- At the front edge of a panel gripper, this part ties a pneumatic clamp to the fixed jaw that it closes on, and hangs both on a post.
- Datum: post axis u = 0, post top z = 0; all in one upright plane.
- Post: carries a saddle, which has a flat face with M8 threads on a 30 mm square round (0, −45) and 8 mm dowels at (0, −30) and (0, −60).
- Clamp housing: shaft at (137, 30); M10 threads at (202, −25) and (152, −70); 10 mm dowels at (152, −25) and (202, −70).
- Fixed jaw: stands on a seat at z = 72, with an M8 screw at u = −52 and one 8 mm dowel at u = −37.
- Load: 630 N down at u = −72, in the plate's middle plane, at every grip. Flexing costs grip.
- Quantity: 24 a year.

The jaw stands on one side of the post and the clamp on the other, so the plate is a crank-shaped beam past the post. It is milled from 20 mm 6061-T6.

From the saddle it climbs to the jaw seat through a slanted neck about 60 mm wide at its narrowest. Toward the clamp it drops to a 71 mm deep arm, which surrounds the clamp's four holes. At the first row of those holes, u = 152, the jaws' force makes 630 × 224 = 141 N m. Holes and the 18 mm slot leave a modulus of about 10,400 mm³, so the stress is 14 MPa. The depth is there for stiffness.

The slot lies between the clamp's two rows of holes, near the neutral axis, where it saves weight and costs little stiffness. Radii of 15 and 20 mm ease the two sharpest inside corners.

The jaw screw has 14 mm of thread in the top edge. The dowel holes beside it are 0.03 mm over size, so a worn jaw is changed without fitting. The jaw's dowel takes the hole at u = −37; the one at u = −67 is spare.

The part in CadQuery (millimetres):

```python
"""Near clamp plate."""

import cadquery as cq

THREAD_PITCH = {8: 1.25}
CLEAR = {8: 9, 10: 11}
LEAD_IN = 0.5
SLIP = 0.03  # a pair of dowels is tight in one piece; the other is reamed this much over, so that spares go on without fitting
PITCH = 30
SADDLE_LENGTH = 90
SQUARE = [(a * PITCH / 2, b * PITCH / 2) for a in (-1, 1) for b in (-1, 1)]  # the four screws of the saddle
PLATE = 20
NEAR_PIVOT = (137, 30)
ANVIL_TOP = 72
NEAR_ANVIL = -52
ROW = 15  # dowel, screw, dowel
HEAD = dict(screws=[(65, -55), (15, -100)], dowels=[(15, -55), (65, -100)])
OUTLINE = [(NEAR_ANVIL + 28, ANVIL_TOP, 2), (NEAR_ANVIL - 30, ANVIL_TOP, 2), (NEAR_ANVIL - 30, 42, 10), (-30, -15, 20), (-30, -72, 6), (40, -72, 9), (70, -84, 20),
           (215, -84, 10), (215, -13, 6), (70, -13, 15), (36, 22, 6)]  # x, z, corner radius


def reamed(work, points, d, depth=None):
    """A reamed hole with a lead-in chamfer."""
    return work.pushPoints(points).cskHole(d, d + 2 * LEAD_IN, 90, depth)


def from_pivot(points):
    return [(NEAR_PIVOT[0] + x, NEAR_PIVOT[1] + z) for x, z in points]


plate = cq.Workplane("XZ").polyline([c[:2] for c in OUTLINE]).close().extrude(PLATE / 2, both=True)
for x, z, radius in OUTLINE:
    plate = plate.edges(cq.selectors.NearestToPointSelector((x, 0, z))).fillet(radius)

# Slot, and the screws and dowels to the saddle and to the clamp
face = cq.Workplane("XZ", origin=(0, -PLATE / 2, 0))
saddle = -SADDLE_LENGTH / 2
plate = (
    plate.copyWorkplane(face)
    .pushPoints([(128, -48)]).slot2D(110, 18).cutThruAll()
    .pushPoints([(x, saddle + z) for x, z in SQUARE]).hole(CLEAR[8])
    .pushPoints(from_pivot(HEAD["screws"])).hole(CLEAR[10])
)
plate = reamed(plate, [(0, saddle - ROW), (0, saddle + ROW)], 8)
plate = reamed(plate, from_pivot(HEAD["dowels"]), 10)

# The row for the fixed jaw: a tapped hole between two dowels
top = cq.Workplane("XY", origin=(0, 0, ANVIL_TOP))
plate = (
    plate.copyWorkplane(top)
    .pushPoints([(NEAR_ANVIL, 0)]).hole(8, 14)
    .pushPoints([(NEAR_ANVIL, 0)]).hole(round(8 - THREAD_PITCH[8] + 0.01, 1), 14 + 2.5 * THREAD_PITCH[8])
)
plate = reamed(plate, [(NEAR_ANVIL - ROW, 0), (NEAR_ANVIL + ROW, 0)], 8 + SLIP, 12)

result = plate
```
